An energy chain lies beside a robot's beam and rolls up and down as the robot travels. It needs a bed 1,410 mm long, made as two equal lengths that are alike: 600 a year.

Datum (mm): the beam's side is x 0, the surface under the chain z 0, and y runs from the start of a length. The beam's side is flat from z 44 to 216; below that its corner rounds away. The chain is 170 wide and 60 high and runs from x −195 to −25. It must not wander off the outer edge.

In the second length the chain's fixed end is held by four M5 screws from above, at x −175 and −45, y 621.4 and 645.4. Chain and leads weigh up to 10 kg. The travel is 2.5 m/s, with oil mist in the air.

The bed is one folded channel of 3 mm S235 with two bends: a tall wall at the beam, a floor and a low outer lip. It is laser-cut, folded and powder-coated, 705 mm long.

The wall reaches up to z 105, because the beam is flat only from z 44. Three M6 button screws at z 89 hold it there, and their heads stay well clear of the chain. The lip rises to z 32. Its inner face is at x −199, 4 mm beside the chain, which keeps it from wandering.

If all 10 kg lay on one length, 100 N at 110 mm from the beam would bend the floor's root with 11 Nm, about 10 MPa over 705 x 3 mm.

The floor is too thin for good M5 threads, so it has four 6.4 mm holes for clinch nuts. Both lengths get these holes, and only the second one uses them.

The part in CadQuery (millimetres):

```python
"""Chain tray."""

import math
import cadquery as cq

BEAM_W = 300
TRAY_Y, TRAY_L, TRAY_T, TRAY_W, TRAY_WALL, TRAY_LIP = 330, 705, 3, 202, 108, 35  # two lengths for the brake
CHAIN_R = 150
Z_CHAIN_WIDTH = 170
Z_CHAIN_IN_BEND = 7  # links in the half circle
Z_CHAIN_FIXED = 1  # links in the fixed run
Z_CHAIN_X, Z_CHAIN_Y = -260, 1635
BEAM_SIDE = -BEAM_W / 2
CLEARANCE = 6.6  # M6
CLINCH = 6.4  # shank, M5

# The middle of the fixed end link's foot, on the second tray
pitch = 2 * CHAIN_R * math.sin(math.pi / 2 / Z_CHAIN_IN_BEND)
foot_x = Z_CHAIN_X - BEAM_SIDE
foot_y = Z_CHAIN_Y + (Z_CHAIN_FIXED - 0.5) * pitch - (TRAY_Y + TRAY_L)

bottom = -TRAY_T

# The folded sheet: the inside radius is the thickness
tray = (
    cq.Workplane("XZ")
    .polyline([
        (-TRAY_W, bottom + TRAY_LIP),
        (-TRAY_W, bottom),
        (0, bottom),
        (0, bottom + TRAY_WALL),
        (-TRAY_T, bottom + TRAY_WALL),
        (-TRAY_T, 0),
        (-TRAY_W + TRAY_T, 0),
        (-TRAY_W + TRAY_T, bottom + TRAY_LIP),
    ])
    .close()
    .extrude(-TRAY_L)
)
tray = tray.edges("|Y").filter(lambda e: abs(e.Center().z) < 0.01).fillet(TRAY_T)
tray = tray.edges("|Y").edges("<Z").fillet(2 * TRAY_T)

# Clearance holes in the wall
wall_holes = (
    cq.Workplane("YZ")
    .pushPoints([(TRAY_L / 2 + y, TRAY_WALL - 19) for y in (-240, 0, 240)])
    .circle(CLEARANCE / 2)
    .extrude(-TRAY_T)
)

# Holes for clinch nuts, in sheet that is too thin to tap
clinch_holes = (
    cq.Workplane("XY", origin=(foot_x, foot_y, 0))
    .rarray(Z_CHAIN_WIDTH - 40, 24, 2, 2)
    .circle(CLINCH / 2)
    .extrude(-TRAY_T)
)

result = tray.cut(wall_holes).cut(clinch_holes)
```
